The elbow's gears run in a round chamber in the forearm. Its open end needs closing, and the shaft's far bearing needs a seat there.

z is the elbow's axis, from the forearm's middle; x points along the forearm. The chamber is 33 mm in diameter and open at z 17.5. The bearing, 12 × 21 × 5 mm, sits at z 7 to 12 and carries about 500 N sideways. The gear's hub ends at z 4.5, and the pinion's teeth, on +x, reach z 7.3. A flat lead, 1.2 mm thick, leaves the hollow shaft at z 12, turns towards +x and enters a channel 7 mm wide in the chamber's wall, at z 9.4 to 14.6; it must not touch the gears. It is threaded from the shaft, its 3.9 mm plugs first. The wall has a 2.7 mm screw hole on +y, at z 13.5. Nothing may stand beyond z 17.5. Splashed water and dust outside. 150 a year.

One turned plug of 6061 can close the chamber, hold the bearing and guide the lead. At 32.97 mm it slides into the bore with little play, so the bearing's load goes straight into the chamber's wall.

The bearing slides into a 21.01 mm seat, so the cover comes off over it. Behind it an 18.5 mm recess, 4 mm deep, lets the lead turn on the far side of the bearing from the gears. A slot 7 mm wide takes it out towards +x. Were the slot closed below, the lead's plugs would not pass: between the bearing, at z 12, and the slot's top, at z 15.2, the way is 3.2 mm high, and they need 3.9. Nor could the cover go on over a lead already laid. The O-ring's groove leaves no room for a higher slot, so the slot is open down to the cover's inner face at z 7.8. The lead is threaded into the channel first, before the pinion's motor goes in, and the cover slides on over lead and bearing. The lead must lie without slack, held in the channel by a dab of silicone: between the bearing's face, at z 12, and the channel's floor, at z 9.4, it then stays 2.1 mm or more above the pinion's teeth. The gap that this leaves in the bearing's seat is on +x, and the gears push the bearing mainly along y. The roof above is 1.5 mm thick, or 1 mm under the 4 mm dimple in its middle, and ends flush at z 17.5.

A 31 × 1 mm O-ring sits in a groove outside the slot, so the lead's way lies on the dry side. One M2.5 radial screw, set in sealant, holds the cover and also sets its angle, so that the slot meets the channel. Only 0.5 mm of metal stands between slot and groove.

The model, in build123d:

```python
"""Elbow cover. Carries the far bearing. The lead crosses the chamber behind it, and never meets the gears."""

from build123d import *

SEAT_21 = 21.01
ELBOW_HALF = 17.5
ELBOW_CAVITY = 33
ELBOW_BEARINGS = (-16.3, 7)
ELBOW_LEAD_Z, ELBOW_LEAD_W, ELBOW_O_RING_Z = 13.1, 7, 16.3
PITCH = {1.6: 0.35, 2: 0.4, 2.5: 0.45, 3: 0.5, 4: 0.7, 5: 0.8, 6: 1, 8: 1.25}  # ISO metric coarse
Y = Vector(0, 1, 0)


def outline(points, plane=Plane.XY, radius=0):
    """A closed outline; a point's third number, or else radius, rounds that corner."""
    with BuildSketch(plane) as sketch:
        Polygon(*[p[:2] for p in points], align=None)
        for x, y, r in [(*p, radius)[:3] for p in points]:
            if r:
                fillet(sketch.vertices().sort_by_distance((x, y, 0))[0], r)
    return sketch.sketch


def turned(*points):
    """Half the section of a round piece, as (diameter, z) or (diameter, z, chamfer)."""
    plain, section = [Vector(p[0] / 2, p[1]) for p in points], []
    for k, p in enumerate(points):
        beside = (plain[k - 1], plain[(k + 1) % len(plain)])
        section += [plain[k] + (q - plain[k]).normalized() * p[2] for q in beside] if len(p) > 2 else [plain[k]]
    return outline([(p.X, p.Y) for p in section], Plane.XZ)


def drill(spots, along, *steps):
    """Cuts a stepped hole, given as (diameter, depth) from its mouth, into the open piece at each spot."""
    tool = Solid.revolve(turned((0, steps[0][1]), *steps, (0, steps[-1][1])).face(), 360, Axis.Z)
    add([Plane(spot, z_dir=along).location * tool for spot in spots], mode=Mode.SUBTRACT)


def tapped(d, depth):
    """A blind thread, with its tap drill running on."""
    core = round(d - PITCH[d], 2)
    return (d, 0), (d, depth), (core, depth), (core, depth + 2 * PITCH[d])


ELBOW_COVER_SCREW = ELBOW_HALF - 4

d, face, seat_z, roof = ELBOW_CAVITY - 0.03, ELBOW_BEARINGS[1] + 0.8, ELBOW_BEARINGS[1] + 5, ELBOW_HALF - 1.5
near, far = ELBOW_O_RING_Z - 0.6, ELBOW_O_RING_Z + 0.6
with BuildPart() as cover:
    revolve(turned((SEAT_21, face, 0.4), (d, face, 0.5), (d, near), (31.3, near), (31.3, far), (d, far), (d, ELBOW_HALF), (4, ELBOW_HALF), (4, ELBOW_HALF - 0.5), (0, ELBOW_HALF - 0.5), (0, roof), (18.5, roof), (18.5, seat_z), (SEAT_21, seat_z)), Axis.Z)
    with BuildSketch(Plane.YZ.offset(8)):
        with Locations((0, ELBOW_LEAD_Z)):
            SlotOverall(ELBOW_LEAD_W, 4.2)
            Rectangle(ELBOW_LEAD_W, ELBOW_LEAD_Z - face + 1, align=(Align.CENTER, Align.MAX))  # open below, so that the cover slides on over the lead
    extrude(amount=ELBOW_CAVITY / 2, mode=Mode.SUBTRACT)
    drill([(0, ELBOW_CAVITY / 2, ELBOW_COVER_SCREW)], -Y, *tapped(2.5, 4.4))

result = cover.part
```
